- Shuts the rear of a control cabinet in a press shop against oil mist and dust.
- Opening: 500 mm wide, 780 mm high, corner radius 12 mm. Datum: its centre.
- Foam seal on the door, 14 mm wide and 3 mm thick, squeezed to 2 mm against the wall round the opening.
- Two hinges at 280 mm above and below the centre. Each has two M5 screws, 36 mm apart and 226 mm from the centre line. Their barrels begin 271 mm from it.
- On the other side, switch handles on the wall begin 274 mm from the centre line.
- A quarter-turn latch with a 19 mm barrel, 225 mm from the centre line at mid-height.
- An M6 earth stud.
- Opened by hand for service; 80 a year.

The hinge barrels and the switch handles leave hardly more than 540 mm of width, and that is the door's width. It laps the opening by 20 mm on every side, giving 540 × 820 mm. The 14 mm foam starts 2 mm outside the opening and still has 4 mm of sheet beyond it.

I use flat 3.04 mm steel sheet, cut by laser and powder-coated. It weighs about 10.6 kg. There are no folded edges: inward the wall is only 2 mm away, and outward the hinges cross the edge.

The holes are 19.5 mm for the latch, four of 5.5 mm for the hinges, and 6.6 mm for the earth stud, where the coating is masked so that the toothed washer under the lug bites into bare steel.

One latch at mid-height has to press 820 mm of seal. Whether a flat sheet keeps the corners tight has to be tried on the first cabinet.

The part in OpenSCAD (millimetres):

```openscad
// Door.

$fn = 96;

T3 = 3.04;
// ISO 273 medium
CLEAR_5 = 5.5;
CLEAR_6 = 6.6;

DOOR_W = 500;
DOOR_H = 780;
DOOR_LAP = 20;
DOOR_R = 10;
HINGE_X = -278;
HINGE_Z = [-280, 280];
HINGE_DOOR_SCREWS = [[52, -18], [52, 18]];
LATCH_X = 225;
LATCH_D = 19.5;
DOOR_EARTH = [-200, -135];

module rounded_rectangle(w, h, r) {
    offset(r = r)
        square([w - 2 * r, h - 2 * r], center = true);
}

module holes(points, d) {
    for (p = points)
        translate(p) circle(d = d);
}

linear_extrude(height = T3)
    difference() {
        rounded_rectangle(DOOR_W + 2 * DOOR_LAP, DOOR_H + 2 * DOOR_LAP, DOOR_R);
        holes([[LATCH_X, 0]], LATCH_D);
        for (z = HINGE_Z)
            translate([HINGE_X, z]) holes(HINGE_DOOR_SCREWS, CLEAR_5);
        holes([DOOR_EARTH], CLEAR_6);
    }
```
